Seven of these side by side make the sitting surface of an outdoor lounge chair, 2,800 a year in all. Each spans 540 mm between side members whose round-ended mortises, 30.2 wide, 10.2 thick and 19 deep, are centred on the slat's width and lie about 8 to 18 mm below its top face; the next slat is 53 mm away, turned by 1 degree, and the gap must stay between 5 and 10 mm. A knee can press 1,000 N on one slat, but a bearer under mid-span, joined to it by a 4 mm screw that enters 14 mm from below, passes most of this to the neighbours and leaves an estimated 200 N.

With 2,800 a year, the slat should come off a long strip. I mould teak to 44 × 18 with 2 mm edge radii, saw it to length and rout both tenons.

A width of 44 at a pitch of 53 leaves 9 mm for rain. The 200 N share gives 200 × 0.54 / 4 = 27 N m. Beside the pilot hole that is about 12 MPa. Carrying the whole 1,000 N alone would mean about 60 MPa, so the slat relies on its bearer.

The tenons are 30 × 10 and 18 long, level with the underside. Round edges let them fill a routed mortise without hand work, and a 1 mm chamfer leads them in. The shoulders, exactly 540 apart, set the seat's width and help to keep it square. The pilot hole goes 14.5 deep and leaves 3.5 mm below the sitter.

CAD program (FreeCAD, mm):

```python
"""Seat slat."""

import FreeCAD as App
import Part
from FreeCAD import Vector

EASE = 2
SEAT_HALF = 270
SLAT_W = 44
SEAT_T = 18
TENON_L, TENON_T, LEAD_IN = 18, 10, 1  # round-edged, to fill a routed mortise
SLAT_TENON_W = 30
PILOT = 2.8
TIP_ROOM = 0.5  # of a pilot hole beyond its screw
SEAT_BITE = 14


def tenons(width):
    """Both bare-faced tenons of a seat board, level with its underside."""
    x = SEAT_HALF
    y = (width - TENON_T) / 2
    bottom_left, bottom_right = Vector(x, -y, 0), Vector(x, y, 0)
    top_left, top_right = Vector(x, -y, TENON_T), Vector(x, y, TENON_T)
    right = Vector(x, width / 2, TENON_T / 2)
    left = Vector(x, -width / 2, TENON_T / 2)
    outline = Part.Wire([
        Part.LineSegment(bottom_left, bottom_right).toShape(),
        Part.Arc(bottom_right, right, top_right).toShape(),
        Part.LineSegment(top_right, top_left).toShape(),
        Part.Arc(top_left, left, bottom_left).toShape(),
    ])
    tenon = Part.Face(outline).extrude(Vector(TENON_L, 0, 0))
    end = max(tenon.Faces, key=lambda f: f.CenterOfMass.x)
    tenon = tenon.makeChamfer(LEAD_IN, end.Edges)
    return tenon, tenon.mirror(Vector(0, 0, 0), Vector(1, 0, 0))


def tenoned_strip(width, tenon_width):
    strip = Part.makeBox(
        2 * SEAT_HALF, width, SEAT_T, Vector(-SEAT_HALF, -width / 2, 0)
    )
    long_edges = [
        e for e in strip.Edges if abs(e.tangentAt(e.FirstParameter).x) > 0.99
    ]
    strip = strip.makeFillet(EASE, long_edges)
    return strip.multiFuse(list(tenons(tenon_width))).removeSplitter()


pilot_hole = Part.makeCylinder(PILOT / 2, SEAT_BITE + TIP_ROOM)
slat = tenoned_strip(SLAT_W, SLAT_TENON_W).cut(pilot_hole)

result = slat
Part.show(result)
```
